A waste trough slides out of a laboratory machine on two ball slides. Each slide rests on the edge of the machine's front wall, and this part holds its rear end. Datum: the floor, under the slide's centre line, midway along the part.

- The slide is 35 mm wide, and its underside lies 141.5 mm above the floor.
- The slide's two M3 screws come from above on its centre line, 22 mm in front of and behind the middle. There is no access from below.
- The floor has two M3 threads 32 mm to the outer side of the centre line, also 22 mm in front and behind.
- With the trough drawn out and full, the slide pulls upwards with 50 N.
- Drips of water and solvent are possible.
- 240 a year.

The load pulls this stand upwards, so its foot matters as much as its top. I fold a Z from 1.5 mm DC01 steel, laser cut, with two bends, and plate it with zinc.

The top is 34 mm wide, close to the slide's width, and has two holes for press-in M3 nuts, because the slide is screwed on from above. The foot turns outwards by 24 mm. That puts its screws clear of the top, where a driver reaches them straight down.

The foot is weakest across its two 3.4 mm holes. If nothing else steadied the slide, 50 N at a 32 mm lever would give 1,600 N mm on 27 mm³, or 58 MPa, against a yield of at least 140 MPa. The part is 80 mm long, so both pairs of screws, 44 mm apart, have 18 mm of metal beyond them.

The part in build123d (millimetres):

```python
"""Pedestal."""

import math
from build123d import *

THICK = 1.5
FOOT_H = 25
FLOOR = FOOT_H + THICK  # the floor's height above the bench; TROUGH_Z and SLIDE_Z also count from the bench
M3_CLEAR = 3.4
CLINCH_M3 = 4.2
TROUGH_Z = 184
SLIDE_H = 12
SHOE_T = 4
SLIDE_Z = TROUGH_Z - SHOE_T - SLIDE_H
PEDESTAL_L = 80
PEDESTAL_W = 34
PEDESTAL_FOOT = 24
PEDESTAL_PITCH = 44
Z = Vector(0, 0, 1)


def on(at, way=Z, x=None):
    """A place whose z points along way."""
    return Location(Plane(origin=at, z_dir=way, x_dir=x))


def stations(count, pitch):
    return [(k - (count - 1) / 2) * pitch for k in range(count)]


def folded(plane, points, t, r=None):
    """The section of a bent sheet: one face runs through points, the metal lies to the left, each bend has the inside radius r."""
    r, path = r or t, [Vector(*p) for p in points]
    ways = [(b - a).normalized() for a, b in zip(path, path[1:])]
    edges, ends = [], []
    for off in (0, t):
        at = first = path[0] + Z.cross(ways[0]) * off
        for corner, a, b in zip(path[1:], ways, ways[1:]):
            turn = math.copysign(1, a.cross(b).Z)
            radius = r + t if turn > 0 else r
            centre = corner - a * radius * math.tan(math.radians(a.get_angle(b)) / 2) + Z.cross(a) * turn * radius
            arc = [centre - Z.cross(w) * (turn * radius - off) for w in (a, (a + b).normalized(), b)]
            edges += [Edge.make_line(at, arc[0]), Edge.make_three_point_arc(*arc)]
            at = arc[2]
        last = path[-1] + Z.cross(ways[-1]) * off
        edges.append(Edge.make_line(at, last))
        ends.append((first, last))
    return plane * Face(Wire(edges + [Edge.make_line(a, b) for a, b in zip(*ends)]))


def holes(places, d, depth=2 * THICK):
    """Holes that run from each place along its -z."""
    return [Solid.make_cylinder(d / 2, depth + 0.1, Plane(at).offset(-depth)) for at in places]


PEDESTAL_FIX = [(PEDESTAL_W / 2 + PEDESTAL_FOOT - 9, y) for y in stations(2, PEDESTAL_PITCH)]

half, top = PEDESTAL_W / 2, SLIDE_Z - FLOOR
with BuildPart() as pedestal:
    extrude(folded(Plane.XZ, [(half + PEDESTAL_FOOT, THICK), (half, THICK), (half, top), (-half, top)], THICK), PEDESTAL_L / 2, both=True)
    add(holes([on((x, y, THICK)) for x, y in PEDESTAL_FIX], M3_CLEAR), mode=Mode.SUBTRACT)
    add(holes([on((0, y, top)) for y in stations(2, PEDESTAL_PITCH)], CLINCH_M3), mode=Mode.SUBTRACT)

result = pedestal.part
```
